What I need is the seat for the upper lidar, which also closes the wiring box below it. The lidar has to come off together with its seat, because its screws can only be reached from underneath.

Datum is the lidar's axis, y to the rear. The lidar is 140 mm across and weighs 1.3 kg. It has three M5 threads, 11.5 mm deep, on a 100 mm circle, one of them at the rear. A lead boss 16 mm across and 5 mm long points down at y −45. The box is 172 mm square with 6 mm corner radii and an open round pocket of 156 mm. It has 6.6 mm through holes at x ±73, y ±73.

A branch may push sideways on the lidar with 300 N, 62 mm above its base. The place is open to rain and sun. We build 60 a year.

A flat plate is enough, since the lidar's base is flat and the box below gives the stiffness. It is laser cut from 6 mm 6061, all holes included, and anodised black. There is no milling on it.

The outline repeats the box: 172 mm square with 6 mm corners. Four 6.6 mm holes at ±73 mm let M6 screws clamp plate and box together, and once they are out the lidar lifts off on its plate. Three 6 mm holes on the 100 mm circle take the M5 screws from below, with some play to find the threads. An M5 × 16 screw then reaches 10 mm into the 11.5 mm deep thread.

The branch tips the lidar with 300 N × 62 mm = 18.6 N m, which pulls about 250 N at the worst screw. The pull lifts the plate off the pocket's rim, so only the corner screws hold it down, the nearest 77 mm away. Even if one of them took it all, over a 50 mm strip it would bend the plate with about 64 MPa, well below the 240 MPa at which 6061-T6 yields. A 20 mm hole at y −45 clears the lead boss.

Laid bare, metal on metal, the plate would let rain creep in over the box's rim, and the lidar would let it in through the lead hole. So both joints get a bead of neutral-curing silicone sealant at assembly, one on a 164 mm circle round the pocket and one on a 125 mm circle under the lidar, and the lower one anew each time the plate has been off. Silicone that smells of vinegar would corrode the contacts in the box. The plate's underside gets a thin film of grease where the lower bead meets it, so that the sealant sticks to the box alone and the plate still lifts off.

The part in CadQuery (millimetres):

```python
"""Lidar plate."""

import cadquery as cq

CLEAR = {3: 3.4, 4: 4.5, 5: 5.5, 6: 6.6, 8: 9, 10: 11, 12: 13.5}
TRAY_W = 172
LID_T = 6
LID_SCREW = 73
LIDAR_PCD = 100
LIDAR_PLUG_Y = -45

# a bead of silicone seals it to the box, and another seals the lidar to it
plate = (
    cq.Workplane("XY")
    .rect(TRAY_W, TRAY_W)
    .extrude(LID_T)
    .edges("|Z")
    .fillet(6)
    .faces(">Z")
    .workplane(origin=(0, 0, 0))
    .rarray(2 * LID_SCREW, 2 * LID_SCREW, 2, 2)
    .hole(CLEAR[6])
    .polarArray(LIDAR_PCD / 2, 90, 360, 3)
    .hole(6)
    .pushPoints([(0, LIDAR_PLUG_Y)])
    .hole(20)
)

result = plate
```
